In a thin-film coater, air actuators below the vacuum chamber turn the shutters over the sources. This part takes one shutter's spindle through the chamber floor. Heights count from the floor's upper face, the vacuum side.

- Floor: 20 mm 304L plate with a 20 mm hole. The joint must be tight, with no crevice facing the vacuum.
- Spindle: 9.94 mm, turns 90°, with two 7 x 2 mm O-rings at -22 and -30; their grooves have a 7 mm root.
- Two PEEK bushes guide it: bore 10, outside 12.04, length 6 mm.
- Its 16 mm collar spans -58 to -40.6. Air pushes it up with 8 N, and it must not rub on metal.
- Actuator: 40 mm case, face at -60, two M3 screws 29 mm apart reaching 6 mm in, at most 0.7 N·m.
- A 48 mm nut may stand 52 mm from the axis.
- 100 a year.

The spindle must turn, seal and stay off the steel, so guiding and sealing get separate bores.

- **Material and process:** 304L, because the part is TIG-welded to a 304L floor. All its main faces are round and share one axis, so it is turned from bar.
- **Joint:** a 19.9 mm spigot fills the hole and stands 3 mm above the floor, where it is welded from inside. The 40 mm body bears on the underside.
- **Seal:** the 10.2 mm bore leaves the O-rings (10.2 - 7)/2 = 1.6 mm, a 20% squeeze. A small cone behind each bush seat leads them in.
- **Guiding:** the bushes sit at the two ends, 37.5 mm apart between centres. The lower seat is only 5.5 mm deep, so its bush stands 0.5 mm proud and the collar rubs on PEEK.
- **Drive end:** an 18 mm pocket clears the collar by 1 mm all round. Two M3 threads, 7.5 mm deep, hold the actuator; its torque puts 0.7/0.029 = 24 N on each screw.

The part in OpenSCAD (millimetres):

```openscad
// Shutter gland. Its lower bush stands proud, and takes the air's push on the spindle.

$fn = 96;

LID_T = 20;
SPIGOT_HOLE = 20;
DRIVE_DROP = 60;
ACTUATOR_SCREWS = 29;
GLAND_TOP = 3;
GLAND_SHOULDER = 20 - DRIVE_DROP;
// every spindle runs in two bushes, clear of the bore that its O-rings seal in
SEAL_BORE = 10.2;
SPINDLE_BUSH = 12;
SPINDLE_BUSH_L = 6;
THRUST_FACE = 0.5;
// M3 thread
COARSE = 0.5;
TAP_DRILL = 2.5;
DRILL_POINT = tan(20) / 2;

spigot = SPIGOT_HOLE - 0.1;
flange = 40;
recess = 18;
bevel = 0.5;
eps = 0.01;


// Blind threads, down from z = 0; the core hole goes two pitches deeper.
module tap(d, depth) {
    end = depth + 2 * COARSE;
    rotate_extrude()
        polygon([
            [0, eps],
            [d / 2, eps],
            [d / 2, -depth],
            [TAP_DRILL / 2, -depth],
            [TAP_DRILL / 2, -end],
            [0, -end - DRILL_POINT * TAP_DRILL]
        ]);
}

// Seat for a spindle's bush, down from z = 0, with a lead-in for the O-rings under it.
module bush_seat(depth = SPINDLE_BUSH_L) {
    rotate_extrude()
        polygon([
            [0, eps],
            [SPINDLE_BUSH / 2, eps],
            [SPINDLE_BUSH / 2, -depth],
            [SEAL_BORE / 2 + 0.3, -depth],
            [SEAL_BORE / 2 - eps, -depth - 0.3 - eps],
            [0, -depth - 0.3 - eps]
        ]);
}

module body() {
    rotate_extrude()
        polygon([
            [SEAL_BORE / 2, GLAND_TOP],
            [spigot / 2 - bevel, GLAND_TOP],
            [spigot / 2, GLAND_TOP - bevel],
            [spigot / 2, -LID_T],
            [flange / 2, -LID_T],
            [flange / 2, -DRIVE_DROP + bevel],
            [flange / 2 - bevel, -DRIVE_DROP],
            [recess / 2 + bevel, -DRIVE_DROP],
            [recess / 2, -DRIVE_DROP + bevel],
            [recess / 2, GLAND_SHOULDER],
            [SEAL_BORE / 2, GLAND_SHOULDER]
        ]);
}

module gland() {
    difference() {
        body();

        translate([0, 0, GLAND_TOP])
            bush_seat();

        translate([0, 0, GLAND_SHOULDER])
            mirror([0, 0, 1])
                bush_seat(SPINDLE_BUSH_L - THRUST_FACE);

        for (i = [-1, 1])
            translate([i * ACTUATOR_SCREWS / 2, 0, -DRIVE_DROP])
                mirror([0, 0, 1])
                    tap(3, 7.5);
    }
}

gland();
```
